This part joins everything in one bogie of a hanging monorail vehicle. Take the swivel axis and the rail's underside as datums; x runs across the rail. A kingpin of 36 mm passes down through the part, its 66 mm head resting on top 32 mm below the rail, with four M6 screws on a 52 mm circle. It carries 0.7 kN.

Two wheel carriers stand at x = ±46 to ±86 on seats 34 mm below the rail, each with two M8 screws 44 mm apart. Four guide roller posts with M8 screws stand at x = ±65.1, y = ±65. A power pickup stands at x = −132 with M6 screws 70 mm apart. A drive or a reader sits at x = 112 with M5 screws 60 mm apart. On every second bogie a 20 mm spring stands at x = 0, y = 61, its foot 42 mm below the rail, and pushes down with 0.49 kN. The fork of its lever stands at x = −36 with M5 screws at y = 35 and y = 87. A 1.5 mm sheet shroud lies on each end, with M4 screws at x = −160 and x = 25, 39.5 mm below the rail. A buffer may strike either end through the shroud, at x = 0 and the same height, with 1.1 kN. Yearly need: 120.

So many seats that must agree with one axis suggest a single plate, milled from 15 mm 6061-T6, with all seats cut from above.

Two grooves, 2 mm deep and 0.1 mm wider than the wheel carriers, set both carriers square and take side loads off their screws. The roller posts stand on the same groove floors, so their height follows from the same cut.

Half of the 0.7 kN goes to each carrier, and at most half of the spring's 0.49 kN. Even with the whole 66 mm to its middle as the lever, that is 600 N × 66 mm = 40 N m. Across the weakened middle that is about 11 MPa, so windows can lighten the plate.

A pocket 20.5 mm wide and 10 mm deep holds the spring. The plate is 190 mm long along the rail, and its flat ends take the buffer's push at full thickness. The shrouds' M4 threads are drilled into the same ends. A narrower tongue reaches to x = 130 for the drive or reader. Both bogies use the same plate, including the pocket that only one needs.

The model, in build123d:

```python
"""Bogie base.

The origin is on the swivel axis at the plate's top face, 32 below the rail's underside; z points up.
RAIL_Z and BASE_Z are heights in the whole vehicle.
"""

import math
from build123d import *

PITCH = {3: 0.5, 4: 0.7, 5: 0.8, 6: 1, 8: 1.25, 10: 1.5, 12: 1.75}  # ISO 261 coarse threads
CLEAR = {3: 3.4, 4: 4.5, 5: 5.5, 6: 6.6, 8: 9, 10: 11, 12: 13.5}  # ISO 273 clearance holes
LEAD_IN = 0.5
RAIL_Z = 1160
FLANGE_W = 80
LINE_X = -132
BASE_Z, BASE_T, BASE_HALF, GROOVE = 1113, 15, 95, 2
BASE_TOP = BASE_Z + BASE_T
CHEEK_X = 46
CHEEK_T = 40
CHEEK_BOLT = 22
CHEEK_OUT = CHEEK_X + CHEEK_T
CHEEK_MID = CHEEK_X + CHEEK_T / 2
ROLLER_D = 50
ROLLER_Y = 65
ROLLER_PLAY = 0.1
ROLLER_X = (FLANGE_W + ROLLER_D) / 2 + ROLLER_PLAY
PINCH_D = 30
PINCH_Y = 61
PINCH_PIVOT = -36
PINCH_Z = RAIL_Z - BASE_TOP - PINCH_D / 2
LEVER_H = 16
PINCH_BOLT = 26
SPRING_FITTED = 20
SPRING_SEAT = 1
SPRING_POCKET = 20.5
SPRING_FOOT = PINCH_Z - LEVER_H / 2 + SPRING_SEAT - SPRING_FITTED
KINGPIN_D = 36
KINGPIN_PCD = 52
PICKUP_BOLT = 35
SHROUD_SCREWS = (-160, 25)
BRACKET_BOLT = (112, 30)
Y = Vector(0, 1, 0)
Z = Vector(0, 0, 1)
CUT = Mode.SUBTRACT
SIDES = (1, -1)


def seat(at, way=Z, x=None):
    return Location(Plane(at, x_dir=x, z_dir=way))


def square(pitch):
    return [(a * pitch / 2, b * pitch / 2) for a in SIDES for b in SIDES]


def block(xs, ys, zs, mode=Mode.ADD):
    with Locations((min(xs), min(ys), min(zs))):
        Box(*(abs(b - a) for a, b in (xs, ys, zs)), align=Align.MIN, mode=mode)


def holes(d, points, way, depth):
    """Holes into the face that looks along way."""
    with Locations(*[seat(p, way) for p in points]):
        Cylinder(d / 2, depth, align=(Align.CENTER, Align.CENTER, Align.MAX), mode=CUT)


def blind_threads(size, points, way, depth):
    holes(size, points, way, depth)
    holes(size - PITCH[size], points, way, depth + 3 * PITCH[size])


def lead_in(d, at, way, size=LEAD_IN):
    with Locations(seat(at, way)):
        Cone(d / 2, d / 2 + size, size, align=(Align.CENTER, Align.CENTER, Align.MAX), mode=CUT)


def outline(corners):
    """A sketch through corners (u, v) or (u, v, radius)."""
    with BuildSketch() as sketch:
        Polygon(*[c[:2] for c in corners], align=None)
        for u, v, radius in (c for c in corners if len(c) > 2):
            fillet(sketch.vertices().sort_by_distance((u, v, 0))[0], radius)
    return sketch.sketch


def prism(sketch, plane, start, end, mode=Mode.ADD):
    extrude(plane.offset(start) * sketch, amount=end - start, dir=plane.z_dir, mode=mode)


def rounded(xs, ys, radius):
    return outline([(xs[0], ys[0], radius), (xs[1], ys[0], radius), (xs[1], ys[1], radius), (xs[0], ys[1], radius)])


def windows(rows, plane, start, end, radius=10):
    """Windows given by middle, width and height."""
    for u, v, w, h in rows:
        prism(rounded((u - w / 2, u + w / 2), (v - h / 2, v + h / 2), radius), plane, start, end, CUT)


def kingpin_bolts(z):
    return [(x, y, z) for x, y in square(KINGPIN_PCD / math.sqrt(2))]


with BuildPart() as base:
    half = [(-170, -BASE_HALF, 6), (95, -BASE_HALF, 10), (95, -45, 10), (130, -45, 10)]
    prism(outline([*half, *((u, -v, r) for u, v, r in half[::-1])]), Plane.XY, -BASE_T, 0)
    for s in SIDES:
        block((s * (CHEEK_X - 0.05), s * (CHEEK_OUT + 0.05)), (-BASE_HALF, BASE_HALF), (-GROOVE, 0), CUT)
    windows([(LINE_X, 0, 50, 46), *((-122, s * 68, 52, 32) for s in SIDES), (0, -PINCH_Y, 66, 36)], Plane.XY, -BASE_T, 0)
    holes(SPRING_POCKET, [(0, PINCH_Y, 0)], Z, -SPRING_FOOT)
    holes(5, [(PINCH_PIVOT, PINCH_Y + s * PINCH_BOLT, 0) for s in SIDES], Z, BASE_T)
    holes(KINGPIN_D + 0.01, [(0, 0, 0)], Z, BASE_T)
    lead_in(KINGPIN_D + 0.01, (0, 0, 0), Z)
    holes(6, kingpin_bolts(0), Z, BASE_T)
    holes(CLEAR[8], [(a * CHEEK_MID, b * CHEEK_BOLT, 0) for a in SIDES for b in SIDES], Z, BASE_T)
    holes(8, [(a * ROLLER_X, b * ROLLER_Y, 0) for a in SIDES for b in SIDES], Z, BASE_T)
    holes(CLEAR[6], [(LINE_X, s * PICKUP_BOLT, 0) for s in SIDES], Z, BASE_T)
    holes(CLEAR[5], [(BRACKET_BOLT[0], s * BRACKET_BOLT[1], 0) for s in SIDES], Z, BASE_T)
    for s in SIDES:
        blind_threads(4, [(x, s * BASE_HALF, -BASE_T / 2) for x in SHROUD_SCREWS], Y * s, 9)

result = base.part
```
